- Mounting panel for the power electronics of a robot cart, above its two drive motors. It must draw heat from the servo drives and screen the bay from the motors. 300 a year.
- Datum: the middle of the bay; x across, y along.
- It goes in from above through an opening of 592 by 240 mm and rests on four blocks with M8 threads at x ±130, y ±105.
- Units, 3.5 kg in all, on M4 screws. Two servo drives: x ±183 and ±253, y ±92. Two contactors: x ±45, y 0 and 90. Precharge unit: x ±42, y −40. Fuse block: x ±52, y −92.
- Motor leads up to 15 mm thick rise at x 112 to 137, y −45 to 0, and at x −112 to −137, y 0 to 45. They move about 7 mm along y as the suspension works, and must not chafe.
- Units are exchanged from above only.

The panel is also the servo drives' heat sink, so it is aluminium 6061-T6, 6 mm thick. The thickness spreads the heat sideways and gives M4 screws 1.5 diameters of thread. All sixteen are tapped in the panel, so units come off from above with no nuts below.

At 588 by 236 mm it passes the opening with 2 mm to spare all round, and covers nearly all of the bay below. Four 9 mm holes take the M8 screws into the blocks.

The leads rise through two slots, 72 by 130 mm, centred at x ±130. They leave room for the leads' movement and for a brush edging, which closes the slot round them and covers the cut edge. Each slot ends 7 mm short of a servo drive's body and well short of the block screws. Their 20 mm corner radii let the edging follow them without kinking.

The whole outline is flat, so a laser and a tapping drill make it.

The model, in CadQuery:

```python
"""Power panel. Spreads the heat of the servo drives, and shuts the bay above it off from the motors."""

import math
import cadquery as cq

WINDOW_HALF, WINDOWS = 296, [(-700, -136), (-120, 120), (136, 700)]
PANEL_T = 6
POWER_PANEL_HALF = WINDOW_HALF - 2
POWER_BLOCKS = [(x, y) for x in (-130, 130) for y in (-105, 105)]
UNITS = {  # width, length, height, screws, sockets, cooling fins
    "Servo drive": (170, 90, 45, 4, 6, 0),
    "Contactor": (76, 44, 66, 2, 3, 0),
    "Precharge unit": (70, 36, 36, 2, 3, 0),
    "Branch fuses": (90, 36, 24, 2, 4, 0),
}
UNIT_EAR = 14
CLEAR = {3: 3.4, 4: 4.5, 5: 5.5, 6: 6.6, 8: 9, 10: 11, 16: 17.5}  # ISO 273, medium
BOTH = (-1, 1)


def sin(degrees):
    return math.sin(math.radians(degrees))


def cos(degrees):
    return math.cos(math.radians(degrees))


def circle_of(diameter, count, first=0):
    return [(diameter / 2 * cos(first + 360 * k / count), diameter / 2 * sin(first + 360 * k / count)) for k in range(count)]


def grid(across, along):
    return [(i * across / 2, j * along / 2) for i in BOTH for j in BOTH]


UNIT_PLACES = {  # x, y, turn
    "Servo drive": [(218, 0, 90), (-218, 0, 270)],
    "Contactor": [(x, 45, 90) for x in (-45, 45)],
    "Precharge unit": [(0, -40, 0)],
    "Branch fuses": [(0, -92, 0)],
}
POWER_UNITS = ["Servo drive", "Contactor", "Precharge unit", "Branch fuses"]
MOTOR_SLOT_X, MOTOR_SLOT = POWER_BLOCKS[-1][0], (72, 130, 20)


def unit_holes(name):
    width, length, _, screws, _, _ = UNITS[name]
    return grid(width + UNIT_EAR, length - 20) if screws == 4 else circle_of(width + UNIT_EAR, 2)


def unit_screws(names):
    return [
        (px + x * cos(turn) - y * sin(turn), py + x * sin(turn) + y * cos(turn))
        for name in names
        for px, py, turn in UNIT_PLACES[name]
        for x, y in unit_holes(name)
    ]


slot_width, slot_length, slot_radius = MOTOR_SLOT
motor_slots = (  # the motors' leads rise here
    cq.Workplane("XY")
    .pushPoints([(-MOTOR_SLOT_X, 0), (MOTOR_SLOT_X, 0)])
    .rect(slot_width, slot_length)
    .extrude(PANEL_T)
    .edges("|Z")
    .fillet(slot_radius)
)

panel = (
    cq.Workplane("XY")
    .rect(2 * POWER_PANEL_HALF, 2 * WINDOWS[1][1] - 4)
    .extrude(PANEL_T)
    .edges("|Z")
    .fillet(6)
    .cut(motor_slots)
    .faces(">Z")
    .workplane(origin=(0, 0, PANEL_T))
    .pushPoints(POWER_BLOCKS)
    .hole(CLEAR[8])
    .faces(">Z")
    .workplane(origin=(0, 0, PANEL_T))
    .pushPoints(unit_screws(POWER_UNITS))
    .hole(4)  # M4
)

result = panel
```
